Design the control panel of a floor-standing cooking machine, 600 a year, wiped down daily. It fits between side panels 378 mm apart, whose front edges run, in y forward of the cabinet's front plane and z above the floor, through (0, 785), (0, 745), (30, 633), (30, 611) and (0, 611); M4 threads in the frame wait at x ±180, z 761, and a removable front panel below ends at z 609, its back 1 mm behind the front plane. Along the middle of the sloping face sit an M7 potentiometer at x −134 with a locating tab 7.8 to its right, a 19 mm button at 49, a gas tap with an 8 mm spindle at 134 and M4 screws 23 above and below, and a keypad board at −31. That board has fixings 92 × 48 apart, a display centred at (−11, 15) from its middle, and keys at (−37, −19), (−19, −19), (−1, −19), (17, −19), (−19, −3) and (−1, −3).

The side panels set the profile, so the work lies in closing it with one piece. I fold 1 mm 304 four times after laser cutting, then brush it. At 377.4 mm wide it has 0.3 mm of play at each side.

The upper flange stands upright in front of the frame and takes the two screws. At the foot the sheet turns back and then down, into a 15 mm lip behind the front panel. The two overlap by 13 mm, so the 2 mm joint between them is closed from behind, and the foot needs no screws.

All control holes lie in the one sloping face, and are cut in the flat: 7.3 mm for the potentiometer with 3 mm for its tab, 19.2 mm for the button, and 12 mm for the tap's spindle. The display gets a 28 × 21 window and each key a 12 mm hole. Four 4.2 mm holes take pressed standoffs, so no screw heads show round the keypad.

The part in build123d (millimetres):

```python
"""Fascia. The lip at its foot tucks in behind the front panel.

Here y runs backward from the cabinet's front plane, so what stands forward of it has a negative y; z is the height above the floor.
"""

from math import cos, radians, sin, tan
from build123d import *

WIDTH = 380
PANEL_T = 1
EDGE_BREAK = 0.2  # brushed onto the cut edges that a hand meets
FRAME_X = WIDTH / 2 - PANEL_T
SCREW_X, SCREW_Z = 180, (298, 558, 761)  # panel screws
PANEL_X = FRAME_X - 0.3  # half width of what lies between the side panels
NOSE_Z = 785
FASCIA_TOP, FASCIA_L, FASCIA_LEAN, FASCIA_LOW = 745, 116, 15, 611
FASCIA_Y, FASCIA_KNEE = -FASCIA_L * sin(radians(FASCIA_LEAN)), FASCIA_TOP - FASCIA_L * cos(radians(FASCIA_LEAN))
FASCIA = Location((0, FASCIA_Y / 2, (FASCIA_TOP + FASCIA_KNEE) / 2), (90 - FASCIA_LEAN, 0, 0))
KNOB_X, BUTTON_X, KEYPAD_X = 134, 49, -31
WINDOW, WINDOW_AT = (28, 21), (-11, 15)
KEY_D, KEYS = 12, [(-37, -19), (-19, -19), (-1, -19), (17, -19), (-19, -3), (-1, -3)]
PANEL_BOARD_HOLES = (92, 48)
TAP_SCREWS = 23
STANDOFF_D = 4.2
POT_HOLE = 7.3
BUTTON_HOLE = 19.2


def grid(size):
    """The four corners of a centred rectangle."""
    return [(i * size[0] / 2, j * size[1] / 2) for i in (-1, 1) for j in (-1, 1)]


def rounded_line(corners, radii):
    """The straights and arcs through corners; each inner corner has its radius."""
    edges, here = [], corners[0]
    for before, corner, after, radius in zip(corners, corners[1:], corners[2:], radii):
        come, go = (corner - before).normalized(), (after - corner).normalized()
        back = radius * tan(radians(come.get_angle(go)) / 2)
        edges.append(Edge.make_line(here, corner - come * back))
        here = corner + go * back
        if radius:
            edges.append(Edge.make_tangent_arc(corner - come * back, come, here))
    return edges + [Edge.make_line(here, corners[-1])]


def folded(corners, t, plane):
    """The section of a folded sheet. One face runs through corners (u, v) or (u, v, inside radius), and the metal lies to its left."""
    points = [Vector(*c[:2]) for c in corners]
    left = [Vector(a.Y - b.Y, b.X - a.X).normalized() for a, b in zip(points, points[1:])]
    inside = [c[2] if len(c) > 2 else t for c in corners[1:-1]]
    turns_left = [a.cross(b).Z > 0 for a, b in zip(left, left[1:])]
    mitres = [left[0], *((a + b) / (1 + a.dot(b)) for a, b in zip(left, left[1:])), left[-1]]
    others = [p + m * t for p, m in zip(points, mitres)]
    near = rounded_line(points, [r + t * turn for r, turn in zip(inside, turns_left)])
    far = rounded_line(others, [r + t * (not turn) for r, turn in zip(inside, turns_left)])
    return plane * Face(Wire([*near, Edge.make_line(points[-1], others[-1]), *far[::-1], Edge.make_line(others[0], points[0])]))


def break_edges(sheet, t, size):
    """Breaks the outline and the openings of the sheet being built on both its faces; round holes stay. A size of 0 leaves it as cut."""
    through = {edge for edge in sheet.edges().filter_by(GeomType.LINE) if abs(edge.length - t) < 0.01}
    cut_faces = [face for face in sheet.faces() if through & set(face.edges())]
    if size:
        chamfer([edge for face in cut_faces for edge in face.edges() if edge not in through and not edge.is_closed], size)


POT_TAB_Y = 7.8  # locating tab, from the shaft's axis along x
edge_break = EDGE_BREAK

section = [(0, NOSE_Z - 1), (0, FASCIA_TOP), (FASCIA_Y, FASCIA_KNEE), (FASCIA_Y, FASCIA_LOW), (PANEL_T, FASCIA_LOW), (PANEL_T, FASCIA_LOW - 15)]
with BuildPart() as fascia:
    extrude(folded(section, PANEL_T, Plane.YZ), PANEL_X, both=True)
    with BuildSketch(Plane(FASCIA)):
        with Locations((-KNOB_X, 0)):
            Circle(POT_HOLE / 2)
            with Locations((POT_TAB_Y, 0)):
                Circle(1.5)
        with Locations((KNOB_X, 0)):
            Circle(6)
            with Locations((0, -TAP_SCREWS), (0, TAP_SCREWS)):
                Circle(2.25)
        with Locations((BUTTON_X, 0)):
            Circle(BUTTON_HOLE / 2)
        with Locations((KEYPAD_X, 0)):
            with Locations(WINDOW_AT):
                RectangleRounded(*WINDOW, 1)
            with Locations(*KEYS):
                Circle(KEY_D / 2)
            with Locations(*grid(PANEL_BOARD_HOLES)):
                Circle(STANDOFF_D / 2)
    extrude(amount=-PANEL_T, mode=Mode.SUBTRACT)
    with BuildSketch(Plane.XZ):
        with Locations((-SCREW_X, SCREW_Z[2]), (SCREW_X, SCREW_Z[2])):
            Circle(2.5)
    extrude(amount=-PANEL_T, mode=Mode.SUBTRACT)
    break_edges(fascia, PANEL_T, edge_break)

result = fascia.part
```
